Half the case of a 400 V, 800 A switch pole, on the right of its parting plane, supports a rotor's 44 mm journal; poles stand at 65 mm pitch, decks at 104, with 82 free above and below the axis. In mm from the axis (back, up), it holds two terminals 40 x 7.94, rooted 52 up and down, with 30 wide necks leading out, two arc chutes 43 wide, 24 x 23, starting at radius 39, the upper leaning 35° forward and the lower backward, and two rubber stops with 3 x 12 bores at radius 30.5, centred 120° and 300° from the rear; 8 mm sleeves pass at (39, 48) and (-39, -48), and 3 mm pegs enter at (38, 65) and (-38, -65). In front come a 41 x 56 window and a cover with barbs 39 before the axis; arc gas must leave up and down, a fault pushes each terminal sideways with 2.1 kN/m x 0.125 m = 260 N, and 4,000 are needed yearly.

The shell must insulate, face an arc and hold the copper during a fault. Glass-filled, flame-retardant nylon does this, and 4,000 a year carry an injection mould.

Every seat opens toward the parting plane, and window, neck exits and gas slots are cut in from that edge, so a two-plate mould needs no slides. Walls are 3 mm. The 44.3 mm bore is the rotor's bearing.

Each terminal's edge rests on a narrow ledge: 260 N on about 39 mm² is 7 MPa on average. Pockets turned by 35° hold the chutes, and three slots, 3.3 mm wide, at top and bottom let the gas out away from the operator. The upper barb of the cover hooks into the foremost slot, the lower into a shallow notch. Channels with 2.5 mm walls shut the rod sleeves off from the contacts. Curved ribs 12 mm high carry the rubber stops, and two bosses with 3.15 mm holes take the pegs.

The part in CadQuery (millimetres):

```python
"""Right shell."""

from math import cos, radians, sin, tan
import cadquery as cq

PLATE_5_16 = 7.94
DRAFT = 0.5
SHUT_OFF = 3
POLE_PITCH = 65
POLES = 4
DECK = 104
HALF_H, FLAT_H, SLOPE = 78, 63, 3
SHELL_WALL = 3
SHELL_FLOOR = POLE_PITCH / 2 - SHELL_WALL
POLE_RODS, ROD_CHANNEL = [(-39, -48), (39, 48)], 9
ROD_SLEEVE = (6.2, 8, POLES * POLE_PITCH - 0.3)  # bore, outside, length: it insulates a tie rod, and lines the shells up
SHELL_PEGS, SHELL_PEG = [(-38, -65), (38, 65)], (3, 4)
WINDOW = (42, 57)
JOURNAL_D = 44
STOP_ANGLE = 8
ROTOR_SWING = 60
STOP_H = 12
STOP_RIB = (29, 32)
CUSHION_END = 15
TAB_W = 40
TAB_NECK = 30
TAB_ROOT = 52
CHUTE_LEAN = 35
CHUTE_W = 40
CHEEK = (-12, 12, 39, 62)
CHEEK_T = 1.5
GAS_SLOTS = (-38.5, -30.5, -22.5)


def on_circle(r, angle):
    return r * cos(radians(angle)), r * sin(radians(angle))


def symmetric(points):
    """The right half of an outline, and its mirror image."""
    return points + [(-a, b) for a, b in reversed(points)]


def level(x):
    """A workplane across the X axis, drawn in y, z."""
    return cq.Workplane("YZ", origin=(x, 0, 0))


def rect(x, a0, a1, b0, b1):
    return level(x).center((a0 + a1) / 2, (b0 + b1) / 2).rect(a1 - a0, b1 - b0)


def turned(body, angle):
    return body.rotate((0, 0, 0), (1, 0, 0), angle)


def twice(body):
    """Below the axis it is the same as above, half a turn on."""
    return body.union(turned(body, 180))


def shell_section(inset=0):
    u, z = DECK / 2 - inset, HALF_H - inset
    return level(0).polyline(symmetric([(u - SLOPE, -z), (u, -FLAT_H), (u, FLAT_H), (u - SLOPE, z)])).close()


def stop_sector(x, r, short=0):
    """What the rotor's lugs don't sweep, less so many degrees at each end."""
    start, end = ROTOR_SWING + STOP_ANGLE + short, 180 - STOP_ANGLE - short
    return level(x).polyline([(0, 0), on_circle(2 * r, start), on_circle(2 * r, end)]).close()


side, tab, cheek = POLE_PITCH / 2, PLATE_5_16 / 2 + 0.05, CHUTE_W / 2 + CHEEK_T
(u0, u1, z0, z1), (rod_u, rod_z) = CHEEK, POLE_RODS[1]

# half a pole case, parted at x = 0
shell = shell_section().extrude(side, taper=DRAFT)
shell = shell.cut(shell_section(SHELL_WALL).extrude(SHELL_FLOOR, taper=DRAFT))

# a channel on the wall shuts the tie rod off from the contacts
channel_r = (ROD_CHANNEL + 5) / 2
channel = (
    level(SHELL_FLOOR)
    .moveTo(DECK / 2 - 1, rod_z - channel_r)
    .lineTo(rod_u, rod_z - channel_r)
    .threePointArc((rod_u - channel_r, rod_z), (rod_u, rod_z + channel_r))
    .lineTo(DECK / 2 - 1, rod_z + channel_r)
    .close()
    .extrude(-SHELL_FLOOR, taper=DRAFT)
)
shell = shell.union(twice(channel))

# seat of the terminal
seat = rect(SHELL_FLOOR, -tab - 2.5, tab + 2.5, TAB_ROOT - 2.8, HALF_H - 1).extrude(10 - SHELL_FLOOR, taper=DRAFT)
tab_pocket = rect(10, -tab - 0.1, tab + 0.1, TAB_ROOT - 0.15, HALF_H - SHELL_WALL).extrude(TAB_W / 2 + 0.2 - 10, taper=DRAFT)
tab_relief = rect(TAB_W / 2, 1 - tab, tab - 1, TAB_ROOT + 1, HALF_H - SHELL_WALL - 1).extrude(SHELL_FLOOR - TAB_W / 2, taper=DRAFT)
shell = shell.union(twice(seat)).cut(twice(tab_pocket)).cut(twice(tab_relief))

# seat of the arc chute
chute_seat = (
    level(SHELL_FLOOR)
    .polyline(symmetric([(u1, z0 - 2.2), (u1 + 2.2, z0), (u1 + 2.2, z1), (u1, z1 + 2.2)]))
    .close()
    .extrude(cheek - 2 - SHELL_FLOOR, taper=DRAFT)
)
cheek_pocket = rect(cheek - 2, u0 - 0.2, u1 + 0.2, z0 - 0.2, z1 + 0.2).extrude(2.2).edges("|X").fillet(1)
cheek_relief = rect(cheek, u0 + 1, u1 - 1, z0 + 1, z1 - 1).extrude(SHELL_FLOOR - cheek, taper=DRAFT)
shell = (
    shell.union(twice(turned(chute_seat, CHUTE_LEAN)))
    .cut(twice(turned(cheek_pocket, CHUTE_LEAN)))
    .cut(twice(turned(cheek_relief, CHUTE_LEAN)))
)

# rounds the roots of the walls, channels and seats that stand on the floor
shell = shell.edges().filter(lambda e: abs(e.Center().x - SHELL_FLOOR) < 0.01).fillet(0.5)

rod_end = (DECK - ROD_CHANNEL) / 2 - SHELL_WALL - 0.1
rod_slot = (
    level(0)
    .center((rod_u + rod_end) / 2, rod_z)
    .slot2D(rod_end - rod_u + ROD_CHANNEL, ROD_CHANNEL)
    .extrude(SHELL_FLOOR, taper=DRAFT)
)
shell = shell.cut(twice(rod_slot))

# a curved rib carries the rotor's cushion, and a boss the peg; both have a bevelled foot
foot = SHELL_FLOOR - 0.5
rib_top = SHELL_FLOOR - STOP_H
slim = (foot - rib_top) * tan(radians(DRAFT))
r0, r1 = STOP_RIB
ring = (
    cq.Workplane("XY")
    .polyline([
        (rib_top, r0 + slim),
        (foot, r0),
        (SHELL_FLOOR, r0 - 0.5),
        (SHELL_FLOOR, r1 + 0.5),
        (foot, r1),
        (rib_top, r1 - slim),
    ])
    .close()
    .revolve(360, (0, 0, 0), (1, 0, 0))
)
wedge = stop_sector(foot, r1, CUSHION_END).extrude(-STOP_H, taper=DRAFT)
wedge = wedge.union(stop_sector(foot, r1, CUSHION_END).extrude(1, taper=-45))
shell = shell.union(twice(ring.intersect(wedge)))

boss_r = (SHELL_PEG[0] + 3) / 2
shell = shell.union(level(foot).pushPoints(SHELL_PEGS).circle(boss_r).extrude(1, taper=-45))
shell = shell.union(level(foot).pushPoints(SHELL_PEGS).circle(boss_r).extrude(-foot, taper=DRAFT))

shell = shell.cut(
    level(SHELL_FLOOR - 1).pushPoints(POLE_RODS).circle((ROD_SLEEVE[1] + 0.25) / 2).extrude(side - SHELL_FLOOR + 1, taper=DRAFT)
)
shell = shell.cut(level(SHELL_FLOOR).circle((JOURNAL_D + 0.3) / 2).extrude(side - SHELL_FLOOR))

# the window, which the front deck covers in the rear one
window = level(0).center(-DECK / 2, 0).rect(10, WINDOW[1] + 2.6).extrude(WINDOW[0] / 2 + 0.2, taper=SHUT_OFF)
shell = shell.cut(window)

# at each end the way out for the terminal's neck, the gas slots and a catch for the cover
neck = rect(
    0, -PLATE_5_16 / 2 - 0.85, PLATE_5_16 / 2 + 0.85, HALF_H - SHELL_WALL - 2, HALF_H + 3
).extrude(TAB_NECK / 2 + 0.2, taper=SHUT_OFF)
gas_slots = level(0).pushPoints([(u, HALF_H - 1.5) for u in GAS_SLOTS]).rect(3.3, 6).extrude(12, taper=SHUT_OFF)
catch = level(0).center(-GAS_SLOTS[0], HALF_H).rect(3.3, 2.4).extrude(4, taper=SHUT_OFF)
shell = shell.cut(twice(neck)).cut(twice(gas_slots)).cut(twice(catch))

# peg holes
shell = shell.cut(
    level(0).pushPoints(SHELL_PEGS).circle((SHELL_PEG[0] + 0.15) / 2).extrude(3 * SHELL_PEG[1], taper=DRAFT)
)

result = shell
```
